Five positions, one optical axis: the wheel brings any of four emission filters, or an open hole, under a camera. Datum is the wheel's own axis and its lower face.

The optical axis is 50 mm away and parallel. Filters come in rings 50 mm across and 5 mm thick. They are dropped in from above and pushed out from below, without tools. A bought sprung thrust screw, M3 × 7, can grip each ring from the side. The wheel sits on a flanged axle with a 10 mm spigot and three M3 threads on an 8.5 mm radius. A reflective sensor looks up at a point 79 mm from the axis and needs one gap a turn.

The roof is 12 mm above the lower face, and the nearest wall is 95 mm from the axis. A small stepper turns it, so keep it light. Stray light matters. 300 a year, two milling set-ups at most.

Five seats at 72° on a 50 mm radius have centres 2 × 50 × sin 36° = 58.8 mm apart. With seats of 50.2 mm, that leaves 8.6 mm of metal between neighbours.

Each seat is 5 mm deep in a 6 mm plate, so a ring lies flush. It rests on a lip 1 mm thick around a 46 mm opening, through which a finger pushes it out. The fit needs milling; outline and openings are laser cut first.

The diameter is 170 mm. Outside each seat this leaves 9.9 mm of rim, enough for the 7 mm thrust screw in a radial hole at mid-thickness. It also clears the wall by 10 mm.

A slot 6 mm wide runs in from the rim to a radius of 76 mm, between two seats, and passes over the sensor at 79 mm. The middle has the 10 mm bore and three clearance holes.

6061-T6 mills cleanly, keeps the wheel to about 0.2 kg and takes black anodising.

CAD program (build123d, mm):

```python
"""Filter wheel. With the camera lifted off, a filter ring drops through the roof port into its seat, where a ball plunger grips it; it is pushed out from the chamber."""

from build123d import *

WHEEL_D = 170
WHEEL_T = 6
SEATS = 5
SEAT_R = 50
FILTER_T = 5
SEAT_D = 50.2
APERTURE = 46
INDEX_R = 79
SPIGOT_D = 10
HUB_HOLES_R = 8.5
M3_CLEAR = 3.4
X = Vector(1, 0, 0)
Y = Vector(0, 1, 0)
UP = (Align.CENTER, Align.CENTER, Align.MIN)


def place(origin, way, along=None):
    return Location(Plane(origin, x_dir=along, z_dir=way))


def moved(places, rise=0, frame=Location(), flip=False):
    """The same places in another frame, raised along their own axes and perhaps turned over."""
    return [frame * p * Pos(0, 0, rise) * Rot(180 * flip, 0, 0) for p in places]


HUB_SCREWS = PolarLocations(HUB_HOLES_R, 3).locations
SEAT_PLACES = PolarLocations(SEAT_R, SEATS).locations
PLUNGERS = [seat * place((SEAT_D / 2, 0, WHEEL_T / 2), X, Y) for seat in SEAT_PLACES]


def drills(places, d, reach=4):
    return [p * Solid.make_cylinder(d / 2, 2 * reach, Plane.XY.offset(-reach)) for p in places]


with BuildPart() as wheel:
    Cylinder(WHEEL_D / 2, WHEEL_T, align=UP)
    with Locations(*moved(SEAT_PLACES, WHEEL_T)):
        CounterBoreHole(APERTURE / 2, SEAT_D / 2, FILTER_T)
    add(drills(PLUNGERS, 3, 12), mode=Mode.SUBTRACT)
    add(drills(HUB_SCREWS, M3_CLEAR, WHEEL_T) + drills([Pos()], SPIGOT_D, WHEEL_T), mode=Mode.SUBTRACT)
    with BuildSketch():  # the notch that the home sensor finds
        SlotCenterPoint((-WHEEL_D / 2, 0), (-INDEX_R, 0), 6)
    extrude(amount=WHEEL_T, mode=Mode.SUBTRACT)

result = wheel.part
```
